An electronics box of about 1.5 kg rides upright behind a bulkhead on the engine deck of a vibrating roller. Heights are from the deck, distances from the bulkhead's rear face, widths from the box's centre. The box hangs on four M6 rubber buffers, 140 apart across and at heights of 175 and 255. The deck has M8 threads 36 and 78 back, 68 either side. Leads come through the bulkhead in a rubber grommet, 140 by 54 over its lip, centred 60 up. Two 4 mm gussets, 168 apart, will be welded in behind. A battery bracket stands 98 to one side, and the hood is 310 up. 200 a year.

An angle does this: a back for the buffers and a foot for the deck, from one piece of 4 mm S235 with a single fold. It is 180 wide, which clears the battery bracket by 8, and 275 high, 20 above the upper buffers.

The back stands 12 off the bulkhead, so the buffers' screw heads have room. The foot is 80 long and takes four M8 bolts.

The leads must pass straight through, so the back has a slot of 146 by 60, 3 mm larger all round than the grommet's lip. That leaves only 17 mm of sheet on each side, too limber alone under a shaken box. The gussets stand on just those two strips and stiffen them.

The part in FreeCAD (millimetres):

```python
"""Box stand. About its heel: x rearward, z up."""

import math

import FreeCAD as App
import Part
from FreeCAD import Vector

NEAR, FAR = -1, 1
SIDES = (NEAR, FAR)
CLEAR = {3: 3.4, 4: 4.5, 5: 5.5, 6: 6.6, 8: 9, 10: 11, 12: 13.5, 16: 17.5}
DECK_Z = 600
BOX_AT = (105, 815)
BOX_FEET = [(s * 70, t * 40) for s in SIDES for t in SIDES]
BOX_STAND_X = 370
BOX_STAND_T = 4
BOX_STAND_FOOT = 80
BOX_STAND_HALF = 90
BOX_STAND_TOP = BOX_AT[1] + 60 - DECK_Z
BOX_STAND_BOLTS = [(BOX_STAND_X + x, BOX_AT[0] + s * 68) for x in (24, 66) for s in SIDES]
LEAD_SLOT, LEAD_SLOT_AT = (130, 44), (BOX_AT[0], 660)


def strip(top, foot, t, radius, y):
    """Section of folded sheet: an upright and a foot, with the bend's inner radius given."""
    outer = radius + t
    c = outer  # centre of the bend, in x and z
    k = math.sqrt(0.5)
    edges = [
        Part.LineSegment(Vector(0, y, top), Vector(0, y, c)),
        Part.Arc(Vector(0, y, c), Vector(c - outer * k, y, c - outer * k), Vector(c, y, 0)),
        Part.LineSegment(Vector(c, y, 0), Vector(foot, y, 0)),
        Part.LineSegment(Vector(foot, y, 0), Vector(foot, y, t)),
        Part.LineSegment(Vector(foot, y, t), Vector(c, y, t)),
        Part.Arc(Vector(c, y, t), Vector(c - radius * k, y, c - radius * k), Vector(t, y, c)),
        Part.LineSegment(Vector(t, y, c), Vector(t, y, top)),
        Part.LineSegment(Vector(t, y, top), Vector(0, y, top)),
    ]
    return Part.Face(Part.Wire([e.toShape() for e in edges]))


def slot(length, width, z):
    """Slot along y on the plane x = 0; length is overall."""
    r = width / 2
    h = length / 2 - r
    edges = [
        Part.LineSegment(Vector(0, -h, z - r), Vector(0, h, z - r)),
        Part.Arc(Vector(0, h, z - r), Vector(0, h + r, z), Vector(0, h, z + r)),
        Part.LineSegment(Vector(0, h, z + r), Vector(0, -h, z + r)),
        Part.Arc(Vector(0, -h, z + r), Vector(0, -h - r, z), Vector(0, -h, z - r)),
    ]
    return Part.Face(Part.Wire([e.toShape() for e in edges]))


box_z = BOX_AT[1] - DECK_Z
section = strip(BOX_STAND_TOP, BOX_STAND_FOOT, BOX_STAND_T, BOX_STAND_T, -BOX_STAND_HALF)
stand = section.extrude(Vector(0, 2 * BOX_STAND_HALF, 0))

lead_slot = slot(LEAD_SLOT[0] + 16, LEAD_SLOT[1] + 16, LEAD_SLOT_AT[1] - DECK_Z)
cuts = [lead_slot.extrude(Vector(BOX_STAND_T, 0, 0))]
for y, z in BOX_FEET:
    cuts.append(Part.makeCylinder(CLEAR[6] / 2, BOX_STAND_T, Vector(0, y, box_z + z), Vector(1, 0, 0)))
for x, y in BOX_STAND_BOLTS:
    cuts.append(Part.makeCylinder(CLEAR[8] / 2, BOX_STAND_T, Vector(x - BOX_STAND_X, y - BOX_AT[0], 0)))

result = stand.cut(cuts)
Part.show(result)
```
